Wanted: the wheel for a wooden toy race car, four per car, 12,000 a year. Distances are from the car's middle plane.

- It is fixed on a 6 mm steel axle, knurled to 6.25 mm, whose end lies at 38.5 mm. The axle must bottom in the wheel so that the wheel's inner end face stands at 20.5 mm.
- The body's flank is at 18 mm, with a washer 12 mm across and 1.6 mm thick between. The wheel set slides 0.9 mm either way and can cock slightly.
- Beside the flank, any gap must stay under 5 mm or pass a 12 mm rod.
- Outer face: at most 50 mm out, closed, no metal in view.
- Tyre: a rubber O-ring, 34 mm bore and 4 mm cord, which must measure 46 mm across when fitted and resist a child's nails.
- 90 N pull on wheel or tyre in any direction; 0.91 m drops.
- Silver finish; it will be chewed.

The finger rule shapes this wheel. A slim hub, 20 mm across and 12 mm long, holds the disc 14.5 mm off the flank; sliding and cocking still leave about 13 mm.

The bore is 18 mm deep, so the axle bottoms with the hub at 20.5 mm, and 6 mm of wood closes the outer face. At 6.2 mm it touches only the knurl's crests, and epoxy fills the rest.

The disc is 43.5 mm across and 12 mm thick, its edges rounded 4 mm. Its groove is 38.4 mm across the floor, which stretches the ring 11% and brings it to 46 mm. The cord thins to 3.8 mm in a 4 mm groove, leaving 0.1 mm for adhesive at each wall. Its middle lies 0.65 mm below the rim, out of reach of a nail.

Turned beech suits the round shape. Hub, bore and groove are cut in one chucking so the tyre runs true, and the outer face in a second. A 2 mm fillet joins hub and disc.

The model, in FreeCAD:

```python
"""Wheel. Along z, from the end of the hub to the outer face."""

import math

import FreeCAD as App
import Part
from FreeCAD import Vector

WHEEL_D = 43.5
WHEEL_T = 12
WHEEL_EDGE_R = 4
TYRE_D = 46  # as fitted
CORD_D = 4
FITTED_CORD_D = 3.8  # stretched by 11%, which leaves 0.1 for glue at each wall of the groove
HUB_D, HUB_L, HUB_R = 20, 12, 2  # keeps a finger's room of 13 or more between disc and flank
HUB_BORE_D, HUB_BORE_DEPTH = 6.2, 18  # the knurl's crests centre in it, and epoxy fills the rest
HUB_CHAMFER = 0.5
WHEEL_MID = HUB_L + WHEEL_T / 2
GROOVE_D = TYRE_D - 2 * FITTED_CORD_D  # the cord's middle lies below the rim, so that no nail gets under it

groove_x = GROOVE_D / 2 + CORD_D / 2  # centre of the groove's round bottom
edge_x = WHEEL_D / 2 - WHEEL_EDGE_R
edge_z = HUB_L + WHEEL_T - WHEEL_EDGE_R
edge_mid = WHEEL_EDGE_R * math.sqrt(0.5)
hub_mid = HUB_R * math.sqrt(0.5)


def lines(*points):
    return Part.makePolygon([Vector(x, 0, z) for x, z in points]).Edges


def arc(*points):
    return [Part.Arc(*[Vector(x, 0, z) for x, z in points]).toShape()]


# half section, with the bore and the chamfers at the end of the hub
profile = (
    lines(
        (0, HUB_L + WHEEL_T),
        (0, HUB_BORE_DEPTH),
        (HUB_BORE_D / 2, HUB_BORE_DEPTH),
        (HUB_BORE_D / 2, HUB_CHAMFER),
        (HUB_BORE_D / 2 + HUB_CHAMFER, 0),
        (HUB_D / 2 - HUB_CHAMFER, 0),
        (HUB_D / 2, HUB_CHAMFER),
        (HUB_D / 2, HUB_L - HUB_R),
    )
    + arc(
        (HUB_D / 2, HUB_L - HUB_R),
        (HUB_D / 2 + HUB_R - hub_mid, HUB_L - HUB_R + hub_mid),
        (HUB_D / 2 + HUB_R, HUB_L),
    )
    + lines((HUB_D / 2 + HUB_R, HUB_L), (edge_x, HUB_L))
    + arc(
        (edge_x, HUB_L),
        (edge_x + edge_mid, HUB_L + WHEEL_EDGE_R - edge_mid),
        (WHEEL_D / 2, HUB_L + WHEEL_EDGE_R),
    )
    # the groove takes up the whole flat of the rim
    + lines((WHEEL_D / 2, HUB_L + WHEEL_EDGE_R), (groove_x, WHEEL_MID - CORD_D / 2))
    + arc(
        (groove_x, WHEEL_MID - CORD_D / 2),
        (GROOVE_D / 2, WHEEL_MID),
        (groove_x, WHEEL_MID + CORD_D / 2),
    )
    + lines((groove_x, WHEEL_MID + CORD_D / 2), (WHEEL_D / 2, edge_z))
    + arc(
        (WHEEL_D / 2, edge_z),
        (edge_x + edge_mid, edge_z + edge_mid),
        (edge_x, HUB_L + WHEEL_T),
    )
    + lines((edge_x, HUB_L + WHEEL_T), (0, HUB_L + WHEEL_T))
)

wheel = Part.Face(Part.Wire(profile)).revolve(Vector(0, 0, 0), Vector(0, 0, 1), 360)

result = wheel
Part.show(result)
```
